Two guide tubes with 21 mm square bores, 504 mm between centres, lie across a tyre's tread, and this piece slides in both and reaches round the tyre's inner side so that a hanging step cannot tip off. From the line of the 8 mm hinge bolts that cross both bores, the tyre's outer side is held 11.6 mm in front, an 8 mm cross pin sits in each guide 142 mm behind, and the guides end 156 mm behind. Tyres are 225 to 315 mm wide, with at most 30 mm to spare on any of them, and the inner sidewall pushes on the piece with an estimated 2.8 kN; 20,000 a year, used in mud and salt.

I bend one 20 x 2.5 mm square S355 tube into a U. In the 21 mm bores it has 0.5 mm a side for coat and sliding.

The crossbar's inner face stands 221 mm behind the bolts at the shortest setting, a gap of 232.6 mm for the tyre. Five holes in each leg, 25 mm apart, extend this to 332.6 mm, so no tyre in the range has more than 25 mm to spare. At the shortest setting the legs end 1.5 mm short of the hinge bolts.

Both bends have a 65 mm radius, over three times the tube's depth, so a rotary bender can make them. The nearest hole is centred 24 mm from the bend. Both legs are drilled in one jig, then the hook is powder coated.

I estimate 250 MPa in the crossbar where rubber spreads the force. A hard point at its middle gives up to 417 MPa, since play lets the legs turn: 2.8 kN x 504 mm / 4 is 353 N m, on a section modulus of 845 mm³. That is 17% past the 355 MPa yield, so the crossbar as drawn can stay bent. Before it is made, the tube must change to 20 x 3 mm in S420MC, which has 373 MPa there against a yield of 420 MPa. 1.5 times the load still goes past that, so a proof test is due.

CAD program (FreeCAD, mm):

```python
"""Hook. y counts from a line 27 mm in front of the hinge bolts, and grows toward the crossbar."""

import math

import FreeCAD as App
import Part
from FreeCAD import Vector

HOOK_TUBE = 20
TUBE_R = 3
WALL = 2.5
HOLE = 8.4  # ISO 273 fine: takes an M8 bolt or an 8 mm clevis pin
SWING_ROOM = 1.5  # between pieces that must not meet
BOLT_D = 8
SPAN = 504
TOP_Y = 27
SLEEVE_PIN = 142
DEPTH_PIN_Y = TOP_Y + SLEEVE_PIN
HOOK_Y, HOOK_R = 258, 65  # middle of the crossbar, and centre line of the bends
HOOK_END_Y = TOP_Y + BOLT_D / 2 + SWING_ROOM  # pinned at the least depth, its legs end short of the pivot bolts
DEPTH_PITCH, DEPTHS = 25, 5  # for tyres 232 to 332 wide
HOOK_HOLES = [(DEPTH_PIN_Y - k * DEPTH_PITCH, 0) for k in range(DEPTHS)]


def rounded_square(size, radius, centre):
    """Wire square to y, with rounded corners."""
    h = size / 2
    c = h - radius
    m = c + radius * math.sqrt(0.5)
    curves = [
        Part.LineSegment(Vector(-c, 0, -h), Vector(c, 0, -h)),
        Part.Arc(Vector(c, 0, -h), Vector(m, 0, -m), Vector(h, 0, -c)),
        Part.LineSegment(Vector(h, 0, -c), Vector(h, 0, c)),
        Part.Arc(Vector(h, 0, c), Vector(m, 0, m), Vector(c, 0, h)),
        Part.LineSegment(Vector(c, 0, h), Vector(-c, 0, h)),
        Part.Arc(Vector(-c, 0, h), Vector(-m, 0, m), Vector(-h, 0, c)),
        Part.LineSegment(Vector(-h, 0, c), Vector(-h, 0, -c)),
        Part.Arc(Vector(-h, 0, -c), Vector(-m, 0, -m), Vector(-c, 0, -h)),
    ]
    wire = Part.Wire([curve.toShape() for curve in curves])
    wire.translate(centre)
    return wire


def sweep_tube(path, start, size, wall=WALL):
    bore = size - 2 * wall
    inner = rounded_square(bore, TUBE_R - wall, start)
    outer = rounded_square(size, TUBE_R, start)
    # solid, not Frenet, right corners
    return path.makePipeShell([outer], True, False, 1).cut(path.makePipeShell([inner], True, False, 1))


def cross_holes(places):
    """Holes along x, at each (y, z), as a list of tools to cut with."""
    return [Part.makeCylinder(HOLE / 2, 2 * SPAN, Vector(-SPAN, y, z), Vector(1, 0, 0)) for y, z in places]


x = SPAN / 2
bend_x, bend_y = x - HOOK_R, HOOK_Y - HOOK_R  # centre of the right bend
mid = HOOK_R * math.sqrt(0.5)
start = Vector(-x, HOOK_END_Y, 0)
path = Part.Wire([
    Part.LineSegment(start, Vector(-x, bend_y, 0)).toShape(),
    Part.Arc(
        Vector(-x, bend_y, 0), Vector(-bend_x - mid, bend_y + mid, 0), Vector(-bend_x, HOOK_Y, 0)
    ).toShape(),
    Part.LineSegment(Vector(-bend_x, HOOK_Y, 0), Vector(bend_x, HOOK_Y, 0)).toShape(),
    Part.Arc(
        Vector(bend_x, HOOK_Y, 0), Vector(bend_x + mid, bend_y + mid, 0), Vector(x, bend_y, 0)
    ).toShape(),
    Part.LineSegment(Vector(x, bend_y, 0), Vector(x, HOOK_END_Y, 0)).toShape(),
])
hook = sweep_tube(path, start, HOOK_TUBE).cut(cross_holes(HOOK_HOLES)).removeSplitter()

result = hook
Part.show(result)
```
